A swinging prism arm of a microscope's binocular head is open at the back, and something has to close it against dust and also limit its swing. With the hinge axis as origin and the arm pointing along x, the arm's back is flat up to x = 37 mm, then slopes away at 45 degrees to x = 60; it has two M2.5 threads at x = 31.5, y = ±14, and is about 39 mm wide. Toward the hinge its edges run in straight: from (28.5, -19.5) to the axis, to pass a second arm on the same hinge, and from (34, 19.5) to (0, 12). A fixed hinge flange, 42 mm across, stands in the same plane, the head's face lies 4 mm behind the flat back, and a fixed 3 mm pin at 27 mm radius must stop the arm 15.5 degrees either side of the middle, even when a user pushes with 20 N at 41 mm radius. We need 3,000 a year.

Only 4 mm separates arm and head, and screw heads take 2.1 mm of it. A sheet 1 mm thick leaves 0.9 mm. The shape is flat with one bend, so it is laser-cut and bent from 5052 aluminium, which folds at 1 mm radius without cracking, and anodised black.

The bend starts at x = 36.6 and turns 45 degrees, so the flap lies along the slope to its end.

A hole of 21.4 mm radius clears the hinge flange by 0.4 mm. The stop is a curved slot, 3.4 mm wide on the 27 mm radius. Its end centres lie 15.1 degrees from the middle; the 0.2 mm of play round the pin makes up the rest to 15.5.

A push of 20 N at 41 mm puts 20 x 41 / 27 = 30 N on the pin. Over 3 x 1 mm that is 10 MPa, so thin sheet is enough. A bridge of 3.9 mm remains between slot and hole. Two 2.8 mm holes take the screws.

CAD program (CadQuery, mm):

```python
"""Right cover."""

from math import cos, degrees, radians, sin
import cadquery as cq

ARM_SWING = (-10.5, 20.5)
ARM_BACK = 4
ARM_STOP_R = 27
ARM_HEEL = 37
ARM_SCREWS = [(31.5, -14), (31.5, 14)]


def polar(r, angle):
    return (r * cos(radians(angle)), r * sin(radians(angle)))


COVER_BEND = (ARM_HEEL - 0.4, ARM_HEEL + 0.68)  # in the flat: 45 degrees, radius 1

start, end = COVER_BEND
half = (ARM_SWING[1] - ARM_SWING[0]) / 2 - degrees(0.2 / ARM_STOP_R)
inner, outer = ARM_STOP_R - 1.7, ARM_STOP_R + 1.7

plate = (
    cq.Workplane("XY", origin=(0, 0, ARM_BACK - 1))
    .polyline([(0, 0), (28.5, -19), (start, -19), (start, 19), (34, 19), (0, 11.5)])
    .close()
    .pushPoints(ARM_SCREWS)
    .circle(1.4)
    .moveTo(*polar(inner, -half))  # ends the swing
    .threePointArc(polar(inner, 0), polar(inner, half))
    .tangentArcPoint(polar(outer, half), relative=False)
    .threePointArc(polar(outer, 0), polar(outer, -half))
    .tangentArcPoint(polar(inner, -half), relative=False)
    .close()
    .extrude(1)
    .cut(cq.Workplane("XY").circle(21.4).extrude(ARM_BACK + 1))
)

bend = (
    cq.Workplane("YZ", origin=(start, 0, 0))
    .center(0, ARM_BACK - 0.5)
    .rect(38, 1)
    .revolve(45, (0, 1.5), (-1, 1.5))
)

flap = (
    cq.Workplane("XY")
    .box(69.5 - end, 38, 1, centered=(False, True, False))
    .edges("|Z and >X")
    .fillet(13)
    .translate((start, 0, ARM_BACK - 1))
    .rotate((start, 0, ARM_BACK + 1), (start, -1, ARM_BACK + 1), 45)
)

result = plate.union(bend).union(flap)
```
